- Bridges the top of the service opening in a cleaning bath's cabinet, and keeps spilled liquid off the mains inlet and fan outlet below.
- Datum: top centre of the opening, on the cabinet's outer face.
- The opening is 190 mm wide in 1.2 mm 304 sheet. A 2.5 mm deck meets the cabinet's inner face, its top level with the datum.
- The tank's rim lies above and overhangs the outer face by 5 mm.
- A 1.2 mm service panel lies on the outer face, its top edge 33.4 mm down. It goes in from below, tilted 15°. Its top screws, with 8 mm heads, are at x ±104, 45 mm down.
- The inlet spans x −85 to −25 and stands 7 mm out from the panel; the fan outlet spans x 9 to 85. In use the mains cord's C19 connector sits in the inlet and stands about 40 mm out.
- Load: a 250 N lean at mid-span, plus 20 N from the filled tank.
- Half a litre may spill over the rim.
- Quantity: 300 a year.

One strip does both jobs: an upright that carries the deck across the opening, and an eave bent out from its lower edge. It is laser-cut and bent once from 1.2 mm 304, the cabinet's own sheet, so it welds in flush and is powder coated with it.

The upright is 30 mm high. Taken alone, with 270 N at mid-span, it sees 270 × 190/4 ÷ (1.2 × 29²/6) = about 76 MPa, well below the yield of 304.

The eave is 50 mm long and slopes down at 20°. Its tip is about 46.5 mm outside the cabinet, over 41 mm beyond the rim's edge, so drips from the rim land on it and fall about 45 mm out from the panel. That clears the inlet and also the cord's connector, which stands about 40 mm out. An eave of 24 mm at 45° would clear only the bare inlet: its drips would fall about 15 mm out, on a live mains connection. To clear the connector at 45° it would have to be about 65 mm long, and would hang 46 mm below the bend, in the panel's way. At 20° the tip hangs about 17.5 mm below the bend, and the panel goes in beneath it, tilted 15°. The eave's underside passes about 2 mm above the service panel's top edge, which tucks in beneath.

At 190 mm long it covers both inlet and fan outlet, and stops 5 mm short of the heads of the panel's top screws. The eave's free edge is broken by 0.3 mm for hands. Its two ends stick out as far, where a hand reaches for the switch and the panel's screws, so their edges are broken by the same 0.3 mm and the corners have a 3 mm radius. The ends of the upright and the bend stay square for the weld.

CAD program (CadQuery, mm):

```python
"""Rear header.

The origin is at mid-length on the bend, in the middle of the sheet's thickness:
30 below the brief's datum and 0.6 inside it. +Y points out of the cabinet, +Z up.
"""

import math

import cadquery as cq

SKIN = 1.2
EDGE_BREAK = 0.3  # cut edges that a hand meets are deburred at the bench
OPENING = 190
HEADER_H, EAVE, EAVE_SLOPE = 30, 50, 20  # a strip bridges the opening and sheds spills past panel, inlet and the cord's connector
EAVE_ROOT, EAVE_R = 2 * SKIN, 3  # the ends stay square up to the root, for the weld; the corners are rounded for hands


def folded(height, eave, slope, t):
    """The section of a sheet bent at a radius of one thickness, by its middle line."""
    a = math.radians(slope)
    h = t / 2
    tip_y, tip_z = eave * math.cos(a), -eave * math.sin(a)
    dy, dz = h * math.sin(a), h * math.cos(a)
    inner = (h, h * math.tan(math.pi / 4 - a / 2))
    outer = (-h, -h * math.tan(math.pi / 4 - a / 2))
    points = [
        (-h, height),
        outer,
        (tip_y - dy, tip_z - dz),
        (tip_y + dy, tip_z + dz),
        inner,
        (h, height),
        (-h, height),
    ]
    return (
        cq.Sketch()
        .polygon(points)
        .vertices(cq.selectors.NearestToPointSelector((*inner, 0)))
        .fillet(t)
        .reset()
        .vertices(cq.selectors.NearestToPointSelector((*outer, 0)))
        .fillet(2 * t)
        .reset()
    )


# The eave from its root outward, drawn flat so that only its free edges are broken
eave = (
    cq.Workplane("XY")
    .box(OPENING, EAVE - EAVE_ROOT, SKIN, centered=(True, False, True))
    .edges("|Z and >Y")
    .fillet(EAVE_R)
    .faces("|Z")
    .edges("not <Y")
    .chamfer(EDGE_BREAK)
    .translate((0, EAVE_ROOT, 0))
    .rotate((0, 0, 0), (1, 0, 0), -EAVE_SLOPE)
)

header = (
    cq.Workplane("YZ")
    .placeSketch(folded(HEADER_H, EAVE_ROOT, EAVE_SLOPE, SKIN))
    .extrude(OPENING / 2, both=True)
    .union(eave)
)

result = header
```
